In a 12 mm bore, this double-acting piston gives 90 N at 8 bar to a steel fork that straddles it: 7 mm long, tines 6 mm apart, reaching from the slot side to 3 mm below the axis. Between its seals a band 4.8 mm wide, with a hollow R6 underside, dips 5.9 mm from the bore's wall, on arcs of R30 and a slope of 19.5°, until its edges lie 0.4 mm below the axis, held down by a plastic blade whose 6.8 mm wide saddle rests 4.1 mm above the axis with a 5.2 mm key below. Each end carries a wear ring (bore 9.8, 3 mm long) and outside it a lip seal (bore 7, 3.4 mm long), one end a 5 x 5 mm magnet; 77 mm are free between the end plugs at full stroke, and 5,000 are needed a year.

The band's path sets the length. Two R30 arcs and the slope between them take 27 mm each way, so the body is 54 mm long. With the ring and seal grooves the piston is 73 mm, within the 77 mm.

It is turned from 6061, milled and anodised. The ramps are turned, not milled, so they are round and touch the band only in the middle of its hollow underside. The sealing edges stay free. The waist is 5.9 mm in diameter at its narrowest, and the band's channel leaves about 24 mm² of it, or about 4 MPa at 90 N.

A channel 5.4 mm wide takes the band. Its floor is 0.8 mm below the axis, 0.4 mm clear of the band's edges. The cheeks beside it are cut to 4.1 mm for the blade's saddle.

Two side notches, 7.1 mm long, leave a 4.8 mm web. The fork is then close along the stroke and has 0.6 mm of room on each side. The body is 11.3 mm in diameter, so its metal stays clear of the bore.

The model, in OpenSCAD:

```openscad
/* Piston. The two round ramps lift the band by the middle of its hollow underside, and so leave its sealing edges free. */

$fn = 96;
eps = 0.01;

ENDS = [-1, 1];
LEAD_IN = 0.3;
DIP_R = 30;
DIP_ANGLE = 19.5;
PISTON_L = 73;
PISTON_D = 11.3;
PISTON_BODY_L = 54;
HUB_L = 16;
WAIST_R = 6;
WEB_W = 4.8;
RING_SEAT_D = 9.8;
RING_SEAT_L = 3.2;
LAND_D = 11;
LAND_L = 1;
SEAL_SEAT_D = 7;
SEAL_SEAT_L = 3.8;
COLLAR_D = 8.8;
NOSE_L = 1;
NOSE_DROP = 0.5;
CHANNEL_W = 5.4;
CHANNEL_FLOOR = -0.8;  // the floor stays clear of the band's edges
CHANNEL_R = 32;
CHEEK_TOP = 4.1;
MAGNET_D = 5;  // poles along the stroke, 5 mT in the sensor groove
MAGNET_L = 5;
MAGNET_PLAY = 0.1;
DRIVER_L = 7;
DRIVER_PLAY = 0.1;

ARC_STEPS = 24;

// How far an arc of the band's way runs along the stroke, and how far it rises.
function dip_bend(r) = [r * sin(DIP_ANGLE), r * (1 - cos(DIP_ANGLE))];

// Points of an arc, from angle a to angle b.
function arc(centre, r, a, b) =
    [for (i = [0:ARC_STEPS]) let (t = a + (b - a) * i / ARC_STEPS) centre + r * [cos(t), sin(t)]];

// One end, outward from the body: wear ring's groove, land, seal's groove and the collar that keeps the seal.
function piston_profile() =
    let (
        r = LAND_D / 2,
        body = PISTON_BODY_L / 2,
        end = PISTON_L / 2,
        land = body + RING_SEAT_L,
        groove = land + LAND_L,
        collar = groove + SEAL_SEAT_L
    )
    [
        [body, RING_SEAT_D / 2], [land, RING_SEAT_D / 2],
        [land, r], [groove - LEAD_IN, r], [groove, r - LEAD_IN],
        [groove, SEAL_SEAT_D / 2], [collar, SEAL_SEAT_D / 2],
        [collar, COLLAR_D / 2], [end - NOSE_L, COLLAR_D / 2], [end, COLLAR_D / 2 - NOSE_DROP],
    ];

// Outward from the hub's edge: down at 45 degrees into the waist, up the ramp's cone, and over its arc to the wear ring.
function ramp_corners() =
    let (
        r = PISTON_D / 2,
        hub = HUB_L / 2,
        body = PISTON_BODY_L / 2,
        slope = tan(DIP_ANGLE),
        bend = dip_bend(DIP_R),
        depth = (bend[1] + (body - bend[0] - hub) * slope) / (1 + slope)
    )
    [[hub, r], [hub + depth, r - depth], [body - bend[0], r - bend[1]], [body, r]];

corners = ramp_corners();
hub = corners[0];
waist = corners[1];
shoulder = corners[3];

// The waist's fillet touches the 45 degree flank and the ramp's cone.
waist_tangent = WAIST_R * tan((45 + DIP_ANGLE) / 2);
waist_centre = waist + waist_tangent * [-cos(45), sin(45)] + WAIST_R * [sin(45), cos(45)];

half = concat(
    [[0, 0], [0, PISTON_D / 2], hub],
    arc(waist_centre, WAIST_R, 225, 270 + DIP_ANGLE),
    arc(shoulder - [0, DIP_R], DIP_R, 90 + DIP_ANGLE, 90),
    piston_profile(),
    [[PISTON_L / 2, 0]]
);

module body() {
    rotate([0, 90, 0])
        rotate_extrude()
            for (side = ENDS)
                polygon([for (p = half) [p[1], side * p[0]]]);
}

module magnet_hole() {
    r = (MAGNET_D + MAGNET_PLAY) / 2;
    translate([PISTON_L / 2, 0, 0])
        rotate([0, -90, 0])
            translate([0, 0, -eps]) {
                cylinder(h = MAGNET_L + eps, r = r);
                cylinder(h = r + LEAD_IN + eps, r1 = r + LEAD_IN + eps, r2 = 0);
            }
}

difference() {
    body();

    translate([0, 0, CHANNEL_FLOOR + CHANNEL_R])
        rotate([90, 0, 0])
            cylinder(h = CHANNEL_W, r = CHANNEL_R, center = true, $fn = 360);

    // the diverter's seat
    translate([-waist[0], -PISTON_D / 2, CHEEK_TOP])
        cube([2 * waist[0], PISTON_D, PISTON_D]);

    // notches for the driver's fork
    for (side = ENDS)
        translate([0, side * (WEB_W + PISTON_D) / 2, 0])
            cube([DRIVER_L + DRIVER_PLAY, PISTON_D, PISTON_D + 2 * eps], center = true);

    magnet_hole();
}
```
